A foot support is locked by a U-shaped steel bail whose two toothed arms slide 8 mm to let go of fixed hubs, and each arm needs a link that keeps it in line with its hub's axis and ends its travel. The hub carries a shoulder screw on that axis, 5 mm in diameter and 4 mm long; the arm is a flat 3 mm plate beside the link, free to be drilled from 30 mm to 55 mm from the axis when locked. With 30 N m on the foot, the screw pushes each link sideways with about 430 N. Two go in each machine, so 2,000 a year.

A flat strip does the whole job, so it is laser-cut from 3 mm S355 and zinc plated. On the 4 mm shoulder that leaves 1 mm of play to slide.

A slot 13 mm long and 5.3 mm wide runs on the 5 mm shoulder. Its length is the pin plus the 8 mm stroke, so the slot's ends are the bail's stops and no other piece is needed.

Two 5.5 mm holes, 33.5 and 49 mm from the axis, bolt the link to the arm. One bolt would let it pivot and do nothing; two make link and arm one piece only if they can't slip, and as drawn they can. The first bolt has to hold 430 N x 49 mm / 15.5 mm = 1,360 N, but a stainless M5 clamps with about 4 kN and, at a friction of 0.15, grips with only 600 N. Then the 0.5 mm of play at each hole lets the link swing 0.5 + 33.5 x 1.0 / 15.5 = 2.7 mm off the axis. Before it is made, both holes must come down to 5 mm, reamed through link and arm together after plating and painting; that leaves the screws 0.2 mm of play at most, and the link about 1 mm at the axis. The worst section is at the first hole: 430 N x 33.5 mm / 123 mm³ = 117 MPa, a third of yield. That is what the 16 mm width buys. Beside the slot 5.3 mm of steel remains on each side. The ends are full radii, with no corners to catch a hand.

The model, in build123d:

```python
"""Bail link."""

import math
from build123d import *

def polar(r, angle, about=(0, 0)):
    return about[0] + r * math.cos(math.radians(angle)), about[1] + r * math.sin(math.radians(angle))


def bearing_to(point, start=(0, 0)):
    return math.degrees(math.atan2(point[1] - start[1], point[0] - start[0]))


def normals(circles):
    """The outward direction of each straight that runs anticlockwise from one circle (x, y, r) to the next; a negative radius is a hollow."""
    return [bearing_to(b, a) - math.degrees(math.acos((a[2] - b[2]) / math.dist(a[:2], b[:2]))) for a, b in zip(circles, circles[1:] + circles[:1])]


BAIL_T = 3
BAIL_TRAVEL = 8
LINK_W = 16
LINK_BOLTS = (33.5, 49)
LINK_PIN_D = 5
CLEARANCE = {3: 3.4, 4: 4.5, 5: 5.5}


def joined(arcs):
    """The face inside arcs that straight lines join."""
    points, edges = [p for arc in arcs for p in arc[:3]], []
    if sum(a.cross(b).Z for a, b in zip(points, points[1:] + points[:1])) < 0:
        arcs = [arc[2::-1] for arc in reversed(arcs)]
    for arc, following in zip(arcs, arcs[1:] + arcs[:1]):
        if (arc[0] - arc[2]).length > 1e-6:
            edges.append(Edge.make_three_point_arc(*arc[:3]))
        if (arc[2] - following[0]).length > 1e-6:
            edges.append(Edge.make_line(arc[2], following[0]))
    return Face(Wire(edges))


def wrapped(circles, inset=0):
    """The outline that runs anticlockwise round circles (x, y, r); a negative radius is a hollow."""
    circles = [(x, y, r - inset) for x, y, r in circles]
    outward, arcs = normals(circles), []
    for k, (*centre, r) in enumerate(circles):
        sweep = (outward[k] - outward[k - 1]) % 360 - 360 * (r < 0)
        arcs.append([Vector(*polar(r, outward[k - 1] + sweep * share, centre)) for share in (0, 0.5, 1)])
    return joined(arcs)


with BuildPart() as link:
    with BuildSketch():
        add(wrapped([(-BAIL_TRAVEL, 0, LINK_W / 2), (LINK_BOLTS[1], 0, LINK_W / 2)]))
        with Locations((-BAIL_TRAVEL / 2, 0)):
            SlotOverall(BAIL_TRAVEL + LINK_PIN_D, LINK_PIN_D + 0.3, mode=Mode.SUBTRACT)  # its ends are the bail's stops
        with Locations(*[(x, 0) for x in LINK_BOLTS]):
            Circle(CLEARANCE[5] / 2, mode=Mode.SUBTRACT)
    extrude(amount=BAIL_T)

result = link.part
```
